Both tail panels of our drone plug into one fitting inside the tail cone, which is round, with a bore of 39.8 mm radius. Please design that fitting.

All sizes count from the cone's axis. Each panel has a 12 mm pin that rises outward at 39° from level. The pin ends 14 from the axis, and its collar has to seat at 37. An M4 screw, square to the pin, comes from below and passes through it at 24, so the fitting must hold its thread. At the top, a neighbouring arch has a key 16 wide and 4 deep against the bore. Lengthwise rails reach in to 35 on both sides at axis height. A cable bundle 9.7 across passes 22 below the axis, two 3 mm leads pass 22 above it, and cooling air must get through.

At 110 km/h a panel lifts up to 45 N, acting 262 out. Make 150 a year, for -40 to 60 °C.

About the middle of its bore, 25.5 out, a panel turns its pin with 45 N x (262 - 25.5) mm = 10.6 N m. Over the 23 mm of pin in the bore, the peak pressure is 6 x 10,600 / (12 x 23²) = 10 MPa, and the lift itself adds 0.2. Aluminium takes that and holds an M4 thread that is used at every rigging, so I mill the block from 6061-T6.

It is 16 thick, which leaves just under 2 beside each 12.1 bore. A flat at 37 starts each bore square and seats the collar. A second flat below leaves 7 of metal for the thread.

The rest is opened up. Windows above and below the hub pass leads and air, and leave a 3 mm rim to bond to the cone. The sides are cut back well clear of the rails, and a 16.2 slot at the top takes the arch's key.

The part in OpenSCAD (millimetres):

```openscad
// Tail block.

$fn = 96;

TAIL_ANGLE = 39;
PLAY = 0.1;  // on each side of a slot or a glued edge
LINER_R = 39.65;
BLOCK_T = 16;
TAIL_PIN_END = 14;
TAIL_BORE = 12.1;
TAIL_LOCK_X = 24;
BLOCK_RIM = 3;
BLOCK_KEY = [16, 8];

// the two flats, and where the windows stop: the lower one from the cone's axis, the upper one from each pin's axis
BLOCK_FLAT = 37;
BLOCK_NOTCH = -13;
BLOCK_HUB = [-5, 8.5];

module window(x0, y0, x1, y1) {
    translate([x0, y0]) square([x1 - x0, y1 - y0]);
}

module rounded(r) {
    offset(r = r) offset(delta = -r) children();
}

module arms() {
    rotate(TAIL_ANGLE) children();
    mirror([1, 0, 0]) rotate(TAIL_ANGLE) children();
}

module above() {
    rounded(3.5) difference() {
        circle(LINER_R - BLOCK_RIM, $fn = 360);
        arms() window(-50, -50, 50, BLOCK_HUB[1]);
    }
}

module below() {
    rounded(3.5) difference() {
        circle(LINER_R - BLOCK_RIM, $fn = 360);
        window(-50, BLOCK_HUB[0], 50, 50);
        arms() window(TAIL_LOCK_X - 7 - BLOCK_RIM, -50, 50, 50);
    }
}

module tail_block_outline() {
    difference() {
        circle(LINER_R, $fn = 360);
        arms() {
            window(BLOCK_FLAT, -20, 50, 20);  // the pin's bore starts on this flat
            rounded(4) window(TAIL_LOCK_X - 7, -50, 50, BLOCK_NOTCH);  // and the screw's on this one
        }
        // leads and cooling air pass; the arch's key
        above();
        below();
        window(-BLOCK_KEY[0] / 2 - PLAY, LINER_R - 10, BLOCK_KEY[0] / 2 + PLAY, 50);
    }
}

difference() {
    linear_extrude(BLOCK_T, center = true) tail_block_outline();
    arms() {
        translate([TAIL_PIN_END - 1, 0, 0]) rotate([0, 90, 0])
            cylinder(h = 30, r = TAIL_BORE / 2);
        translate([TAIL_LOCK_X, 0, 0]) rotate([90, 0, 0])
            cylinder(h = 15, r = 2);  // tapped M4
    }
}
```
